- Closes the underside of a hand-assembled steering servo and backs the parts inside it; 300,000 a year.
- Datum: outside of the base z = 0, middle of the length x = 0.
- Meets a 28 × 13 mm case with 1 mm walls at z = 6, and must locate on it.
- Four screws at (±12.3, ±4.8), 1.4 mm, with heads 2.7 mm across and 1.1 mm high. Heads may not stand proud.
- Motor at x = 6.15: rear face z = 2.2, with a 4 mm bearing boss down to z = 1.5. The motor must not be clamped. Its body is 12 mm round, with flats 10 mm apart across the width. Two solder tags at y = ±3.5 reach down to z = 1.3, and their 0.7 mm wires run along the floor toward the board.
- Potentiometer at x = −7: underside z = 12.7. A gear is pressed onto its shaft from above once this cover is on.
- Circuit board: underside z = 9.6, with a 1.6 × 2.6 mm slot under the potentiometer. It can be backed at x = −9 and −5, along both sides.
- Lead grommet: neck 5 × 2.7 mm, centred on the rim at x = −14.

The push on the potentiometer decides the inside. A post, 1.2 × 2.2 mm at its foot, rises from the floor through the board's slot to z = 12.7 and carries that push into the base. It is slender, so the pressing force is still to be tested. Four more posts stop 0.05 mm under the board, and low ribs tie them across the floor.

Moulding in glass-filled nylon forms all of this in one shot, with 1 mm walls and 0.5° of draft. Only low faces, up to 1.25 mm high, are drawn straight: the motor's ring, the screw recesses, the steps over them, the grommet's notch and the lips' faces toward the case.

The motor gets a ring of 4.2 mm bore round its rear boss. It ends at z = 2.0, leaving 0.2 mm, so a long motor is not clamped. Corner recesses 1.2 mm deep sink the screw heads by 0.1 mm, because flush, at 1.1 mm, would leave nothing for a tall head or a shallow recess. The floor steps up over them to keep 0.8 mm of thickness, and these steps end at z = 2.0 too, 0.2 mm clear of the motor.

Lips reach 0.6 mm into the case with 0.1 mm of play. The four board posts step in by 0.3 mm at the rim, and so pass its side walls with 0.14 mm. A step of 0.2 mm would leave only 0.04 mm, so they would touch before the lips do and could jam. The half notch for the grommet is 0.1 mm tight on each side of its neck.

CAD program (FreeCAD, mm):

```python
"""Bottom cover, built up from its base at z = 0.

BASE, DECK, UNDER_DECK, MOTOR_REAR and BOARD_Z count from the case's upper rim instead, 19.2 mm above the base.
The deck is the wall across the case under which motor and potentiometer sit.
"""

import FreeCAD as App
import Part
from FreeCAD import Vector
import math

LENGTH, WIDTH, CORNER_R, EDGE_R = 28, 13, 0.5, 0.3
BOTTOM_H, MIDDLE_H = 6, 13.2
BASE = -MIDDLE_H - BOTTOM_H
WALL = 1.0
DRAFT = 0.5
RIB = 0.8
ROOT_R = 0.3
LIP_W, LIP_H, LIP_PLAY, LIP_CHAMFER = 1.3, 0.6, 0.1, 0.15  # lips locate the cover on the case
CORNER_LIP_Y = 2.9
LEAD_LIP_X = -10.2
FLOOR_RIB_H, POST_T, POST_W = 1.5, 1.2, 2.2  # posts of the bottom cover back the board and the potentiometer
SCREW_X, SCREW_Y, RECESS, RECESS_DEPTH = 12.3, 4.8, 3.3, 1.2  # sinks the 1.1 mm heads by 0.1 mm
SCREW_HEAD_D = 2.7
SCREW_CLEAR = 1.7
SCREW_BOSS_R = 1.65
BOSS_L, BOSS_W = LENGTH - 2 * (SCREW_X - SCREW_BOSS_R), WIDTH - 2 * (SCREW_Y - SCREW_BOSS_R)  # a screw boss is a quarter of this
MOTOR_MODULE, PINION_0, WHEEL_1 = 0.3, 7, 34  # module and tooth counts
OUTPUT_MODULE, PINION_3, WHEEL_4 = 0.5, 8, 20
MOTOR_X = MOTOR_MODULE * (PINION_0 + WHEEL_1) / 2  # centre distance of the motor's gears, from x = 0
OUTPUT_X = -OUTPUT_MODULE * (PINION_3 + WHEEL_4) / 2
GAP = 0.2
END_PLAY = 0.05
DECK = -1.0
UNDER_DECK = DECK - WALL
MOTOR_L = 15
MOTOR_NOSE_D = 4
MOTOR_REAR = UNDER_DECK - MOTOR_L
POT_H = 4.5
POT_RIB_PITCH = 4
BOARD_Z = -9.6  # underside of the board, 9.6 above the base
NOTCH_W = 4.8
NOTCH_H = 2.5
NOTCH_R = 0.6
CORNERS = [(sx * LENGTH / 2, sy * WIDTH / 2) for sx in (1, -1) for sy in (1, -1)]
SCREWS = [(sx * SCREW_X, sy * SCREW_Y) for sx in (1, -1) for sy in (1, -1)]
LIP_X, LIP_Y = (size / 2 - WALL - LIP_W / 2 + GAP for size in (LENGTH, WIDTH))
LEDGES = [(OUTPUT_X + sx * POT_RIB_PITCH / 2, sy * LIP_Y) for sx in (1, -1) for sy in (1, -1)]


def outline(length, width, radius, z):
    """Rectangle centred on the z axis, with rounded corners if it has a radius."""
    x, y = length / 2, width / 2
    if not radius:
        return Part.makePolygon([Vector(-x, -y, z), Vector(x, -y, z), Vector(x, y, z), Vector(-x, y, z), Vector(-x, -y, z)])
    cx, cy = x - radius, y - radius
    up = Vector(0, 0, 1)
    return Part.Wire([
        Part.makeLine(Vector(-cx, -y, z), Vector(cx, -y, z)),
        Part.makeCircle(radius, Vector(cx, -cy, z), up, 270, 360),
        Part.makeLine(Vector(x, -cy, z), Vector(x, cy, z)),
        Part.makeCircle(radius, Vector(cx, cy, z), up, 0, 90),
        Part.makeLine(Vector(cx, y, z), Vector(-cx, y, z)),
        Part.makeCircle(radius, Vector(-cx, cy, z), up, 90, 180),
        Part.makeLine(Vector(-x, cy, z), Vector(-x, -cy, z)),
        Part.makeCircle(radius, Vector(-cx, -cy, z), up, 180, 270),
    ])


def block(length, width, radius, z, height):
    return Part.Face(outline(length, width, radius, z)).extrude(Vector(0, 0, height))


def at(shape, places):
    return [shape.translated(Vector(x, y, 0)) for x, y in places]


def edges_at(shape, z):
    return [e for e in shape.Edges if abs(e.BoundBox.ZMin - z) < 1e-3 and abs(e.BoundBox.ZMax - z) < 1e-3]


def drafted_block(length, width, radius, root, tip):
    """Has its full size at z = root, and narrows by the draft toward z = tip."""
    inset = abs(tip - root) * math.tan(math.radians(DRAFT))
    tip_radius = radius - inset if radius else 0
    sections = [(root, outline(length, width, radius, root)),
                (tip, outline(length - 2 * inset, width - 2 * inset, tip_radius, tip))]
    sections.sort(key=lambda section: section[0])
    return Part.makeLoft([wire for z, wire in sections], True, True)


def drafted_pin(diameter, root, tip):
    low, high = min(root, tip), max(root, tip)
    radii = {root: diameter / 2, tip: diameter / 2 - abs(tip - root) * math.tan(math.radians(DRAFT))}
    return Part.makeCone(radii[low], radii[high], high - low, Vector(0, 0, low))


def room(mouth, floor, wall=WALL):
    """Inside of a shell from its mouth to its floor, round the four screw bosses."""
    boss = drafted_block(BOSS_L, BOSS_W, SCREW_BOSS_R, floor, mouth)
    inside = drafted_block(LENGTH - 2 * wall, WIDTH - 2 * wall, 0, mouth, floor)
    inside = inside.makeFillet(ROOT_R, edges_at(inside, floor))
    return inside.cut(at(boss, CORNERS))


def lips(blocks, floor, rim, play=LIP_PLAY):
    """Blocks (x, y, length, width) that stand against a shell's wall and reach past its rim into the next shell."""
    frame = block(LENGTH, WIDTH, 0, rim, LIP_H).cut(
        block(LENGTH - 2 * (WALL + play), WIDTH - 2 * (WALL + play), 0, rim, LIP_H))
    corner = block(BOSS_L + 2 * LIP_PLAY, BOSS_W + 2 * LIP_PLAY, 0, rim, LIP_H)
    finished = []
    for x, y, length, width in blocks:
        lip = drafted_block(length, width, 0, floor, rim + LIP_H).translated(Vector(x, y, 0))
        lip = lip.cut([frame] + at(corner, CORNERS)).removeSplitter()
        finished.append(lip.makeChamfer(LIP_CHAMFER, edges_at(lip, rim + LIP_H)))
    return finished


def lead_notch(seam):
    """Half of it lies in each of the two lower shells"""
    notch = block(NOTCH_W, NOTCH_H, NOTCH_R, 0, 2 * (WALL + GAP))
    # width along y, height along z, depth along x
    notch.Placement = App.Placement(Vector(-LENGTH / 2 - WALL - GAP, 0, seam), App.Rotation(Vector(1, 1, 1), 120))
    return notch


seat_h = MOTOR_REAR - GAP - BASE - WALL
corner_lips = [(x, side * y, LIP_W, LIP_W) for x, y in ((LIP_X, CORNER_LIP_Y), (LEAD_LIP_X, LIP_Y)) for side in (1, -1)]

cover = drafted_block(LENGTH, WIDTH, CORNER_R, BOTTOM_H, 0)
cover = cover.makeFillet(EDGE_R, edges_at(cover, 0))
cover = cover.cut(room(BOTTOM_H, WALL))

# the floor steps up over the recesses, level with the motor's seat
step_h = RECESS_DEPTH + RIB - WALL
step = block(2 * (RECESS + RIB), 2 * (RECESS + RIB), SCREW_HEAD_D / 2 + RIB, WALL, step_h)
step_limit = block(LENGTH - WALL, WIDTH - WALL, 0, WALL, step_h)
cover = cover.fuse([s.common(step_limit) for s in at(step, CORNERS)]).removeSplitter()

cover = cover.fuse(lips(corner_lips, WALL, BOTTOM_H)).removeSplitter()
recess = block(2 * RECESS, 2 * RECESS, SCREW_HEAD_D / 2, 0, RECESS_DEPTH)
cover = cover.cut(at(recess, CORNERS))

# posts behind the board, which step in from the wall at the rim
posts = at(drafted_block(POST_T, LIP_W, 0, WALL, BOTTOM_H), LEDGES)
# further from the case's walls than the lips
posts += at(drafted_block(POST_T, LIP_W, 0, WALL, BOARD_Z - END_PLAY - BASE),
            [(x, y - math.copysign(GAP + LIP_PLAY, y)) for x, y in LEDGES])
cover = cover.fuse(posts).removeSplitter()

# a post through the board holds the potentiometer against the deck
ribs = at(drafted_block(POST_T, POST_W, ROOT_R, WALL, UNDER_DECK - POT_H - BASE), [(OUTPUT_X, 0)])
ribs += at(drafted_block(POT_RIB_PITCH, RIB, 0, WALL, WALL + FLOOR_RIB_H), [(OUTPUT_X, 0)])
# ribs tie the board's posts across the floor
ribs += at(drafted_block(RIB, WIDTH - WALL, 0, WALL, WALL + FLOOR_RIB_H),
           [(OUTPUT_X + side * POT_RIB_PITCH / 2, 0) for side in (1, -1)])
cover = cover.fuse(ribs).removeSplitter()

# seat that steadies the motor's rear bearing, and stops the motor if it slips
bore_r = MOTOR_NOSE_D / 2 + LIP_PLAY
seat = Part.makeCylinder(bore_r + RIB, seat_h, Vector(MOTOR_X, 0, WALL))
seat = seat.cut(Part.makeCylinder(bore_r, seat_h, Vector(MOTOR_X, 0, WALL)))
seat = seat.cut(Part.makeCone(bore_r, bore_r + GAP, GAP, Vector(MOTOR_X, 0, WALL + seat_h - GAP)))  # mouth of its bore
cover = cover.fuse(seat).removeSplitter()

cover = cover.cut(lead_notch(BOTTOM_H))
cover = cover.cut(at(drafted_pin(SCREW_CLEAR, BOTTOM_H, RECESS_DEPTH), SCREWS))

result = cover.removeSplitter()
Part.show(result)
```
